An energy chain, 73 mm wide and 35 mm thick, stands upright beside a robot's head and rolls forward over its own top as the arm moves at up to 6 m/s; its fixed end needs a holder that also keeps it from swaying. Take the lower of two M6 threads in the head's rear face, 80 mm apart in height, as datum: the head ends 19 mm to the left and 96 mm up, a beam's roof lies 29 mm below, and the chain's middle stands 120 mm to the left with its back 60.5 mm behind that face. The chain's end brackets, 93 mm over all, take M5 screws 41.5 mm either side of its middle, 39.5 and 62.5 mm up. The chain weighs 1.3 kg without its lines, a 10 mm air hose and an 8 mm cable of about 0.2 kg together, and is shaken sideways at 23 m/s²; 120 holders a year, indoors.

Chain and head lie in different planes, 60.5 mm apart, so a bent sheet can be bracket and guide at once. I use 3.04 mm 5052-H32, laser-cut and bent, because it rides on a moving axis.

A flange takes the two M6 screws, a side wall runs back from it, and a rear wall carries the chain's brackets. Inside it is 102 mm wide, 4.5 mm more than the brackets on each side. The chain itself is narrower and can sway 14.5 mm either way before a wall stops it. Walls 42 mm deep reach past the 35 mm chain and take its sideways push, with the lines (1.3 + 0.2) x 23 = 35 N. The front stays open for the chain to roll out.

Above the head the flange has nothing to bear on, so it is cut away and the side wall becomes a second lip. The trough is 382 mm high; beyond that the chain must carry itself. The lower left corner is cut off at an angle.

The M5 holes end under 4 mm from the bends, so they are drilled after bending.

CAD program (build123d, mm):

```python
"""Y chain trough. Seen from the front, x runs to the right, y to the rear and z up; the brief's datum, the lower M6 thread, is at (-76, -502, 400)."""

import math
from itertools import pairwise
from build123d import *

RIGHT = (1, 0, 0)
BACK = (0, 1, 0)
UP = (0, 0, 1)
SIDES = (-1, 1)
CUT = Mode.SUBTRACT
CLEAR = {3: 3.4, 4: 4.5, 5: 5.5, 6: 6.6, 8: 9, 16: 17.5}  # ISO 273, medium
HEAD_BORE = {4: 7.9, 5: 9.5, 6: 11, 8: 14.5}
THICK = 3.04
EDGE_BREAK = 0.3  # on the cut edges of pieces that are too large or too limp for the tumbler: they are brushed before they are coated


def four(a, b):
    return [(i * a, j * b) for i in SIDES for j in SIDES]


GUIDES = {25: (23, 22, 36, 48, 84, 58, 5.5, 35, 35, 6, 8, 7, 11, 9),
          20: (20, 17.5, 30, 44, 77.5, 50.5, 4.6, 36, 32, 5, 6, 6, 9.5, 8.5),
          15: (15, 15, 28, 34, 79, 57, 4.3, 34, 26, 4, 5, 4.5, 7.5, 5.3)}
CROSS_FRONT = -502
HEAD_T = 48
HEAD_TOP = 153
HEAD_Z = 343
ARM_D = 62
ARM_Y = CROSS_FRONT - HEAD_T - GUIDES[15][2] - ARM_D / 2
CHAINS = {"small": (46, 35, 73, 57, 7, 10, 5), "large": (56, 50, 116, 100, 9, 12, 6)}


def chain_gap(size):
    return CHAINS[size][0] / math.tan(math.pi / 2 / CHAINS[size][4])


def cheek_holes(size):
    """From the chain's end: along it and across."""
    pitch, _, width, _, _, cheek, _ = CHAINS[size]
    return [(pitch / 2 + a, b) for a, b in four(pitch / 4, (width + cheek) / 2)]


Y_CHAIN_X, Y_CHAIN_Z = -196, 428
Y_CHAIN_Y = ARM_Y - ARM_D / 2 - THICK - CHAINS["small"][1] / 2 + chain_gap("small")
TROUGH_W, TROUGH_LIP, TROUGH_Z, TROUGH_END = 102, 42, (380, 415, 762), -60
TROUGH_HOLES = [(-76, z) for z in (400, 480)]


def outline(points):
    """A face inside corners (x, y) or (x, y, radius)."""
    edges, ends = [], []
    for k, corner in enumerate(points):
        at, radius = Vector(*corner[:2]), corner[2] if len(corner) > 2 else 0
        a, b = ((Vector(*points[j % len(points)][:2]) - at).normalized() for j in (k - 1, k + 1))
        half = math.acos(max(-1, min(1, a.dot(b)))) / 2
        reach = radius / math.tan(half)
        ends.append((at + a * reach, at + b * reach))
        if radius:
            edges.append(Edge.make_three_point_arc(ends[-1][0], at + (a + b).normalized() * (radius / math.sin(half) - radius), ends[-1][1]))
    edges += [Edge.make_line(p[1], q[0]) for p, q in zip(ends, ends[1:] + ends[:1]) if (q[0] - p[1]).length > 1e-6]
    face = Face(Wire(edges))
    return face if face.normal_at().Z > 0 else -face


def beside(before, corner, after, by):
    """The corner moved to the right of the way through it, and +1 if the way turns left there."""
    at = Vector(*corner[:2])
    a, b = (at - Vector(*before[:2])).normalized(), (Vector(*after[:2]) - at).normalized()
    moved = at + Vector(a.Y + b.Y, -a.X - b.X) * (by / (1 + a.dot(b)))
    return moved.X, moved.Y, math.copysign(1, a.cross(b).Z)


def folded(line, thickness, radius=None):
    """The section of a sheet that lies to the right of a line; bends have one thickness as inner radius, unless another is given."""
    line = [tuple(2 * a - b for a, b in zip(line[0], line[1])), *line, tuple(2 * a - b for a, b in zip(line[-1], line[-2]))]
    near, far = [], []
    for k in range(1, len(line) - 1):
        x, y, left = beside(*line[k - 1:k + 2], thickness)
        bent, middle = 1 < k < len(line) - 2, (radius or thickness) + thickness / 2
        near.append((*line[k], bent * (middle - left * thickness / 2)))
        far.append((x, y, bent * (middle + left * thickness / 2)))
    return near + far[::-1]


def prism(axis, points, start, end, mode=Mode.ADD):
    """Extrudes an outline along X (corners y, z), Y (x, z) or Z (x, y)."""
    plane, way = {"X": (Plane.YZ, RIGHT), "Y": (Plane.XZ, BACK), "Z": (Plane.XY, UP)}[axis]
    extrude(Pos(Vector(way) * start) * plane.location * outline(points), amount=end - start, dir=way, mode=mode)


def slab(x0, x1, y0, y1, z0, z1, mode=Mode.ADD):
    with Locations(((x0 + x1) / 2, (y0 + y1) / 2, (z0 + z1) / 2)):
        Box(abs(x1 - x0), abs(y1 - y0), abs(z1 - z0), mode=mode)


def at_y(points, y, about=(0, 0)):
    return [(x + about[0], y, z + about[1]) for x, z in points]


def rounds(points, way, diameter, length, mode=Mode.ADD):
    with Locations(*[Plane(p, z_dir=way) for p in points]):
        Cylinder(diameter / 2, length, align=(Align.CENTER, Align.CENTER, Align.MIN), mode=mode)


def holes(points, way, diameter, depth):
    rounds(points, way, diameter, depth, CUT)


def screw_holes(points, way, size, depth, sink=0):
    holes(points, way, CLEAR[size], depth)
    if sink:
        holes(points, way, HEAD_BORE[size], sink)


def break_edges(piece, sheet, size):
    """Both sides of every cut through a sheet, except round holes. With no size, the piece stays as the laser leaves it."""
    solid = piece.part
    square = lambda edge: any(abs(a.dot(b)) < 0.5 for a, b in pairwise(face.normal_at(edge @ 0.5) for face in solid.faces() if edge in face.edges()))
    if size:
        chamfer([e for e in piece.edges() if not e.is_closed and abs(e.length - sheet) > 0.01 and square(e)], size)


def trough_holes():
    return [(Y_CHAIN_X + b, Y_CHAIN_Y + CHAINS["small"][1] / 2, Y_CHAIN_Z + a) for a, b in cheek_holes("small")]


edge = EDGE_BREAK

left, right, back, (low, start, high) = Y_CHAIN_X - TROUGH_W / 2, Y_CHAIN_X + TROUGH_W / 2, trough_holes()[0][1], TROUGH_Z
with BuildPart() as trough:
    prism("Z", folded([(TROUGH_END, CROSS_FRONT + THICK), (right + THICK, CROSS_FRONT + THICK), (right + THICK, back + THICK), (left - THICK, back + THICK), (left - THICK, back - TROUGH_LIP)][::-1], THICK), low, high)
    corner = left + 2 * THICK
    prism("Y", [(left - 10, low), (corner + start - low, low), (corner, start), (left - 10, start)], back - TROUGH_LIP, back + THICK, CUT)
    slab(left - 10, TROUGH_END, CROSS_FRONT, back - TROUGH_LIP, HEAD_Z + HEAD_TOP, high, CUT)
    screw_holes(trough_holes(), BACK, 5, THICK)
    screw_holes(at_y(TROUGH_HOLES, CROSS_FRONT), BACK, 6, THICK)
    break_edges(trough, THICK, edge)

result = trough.part
```
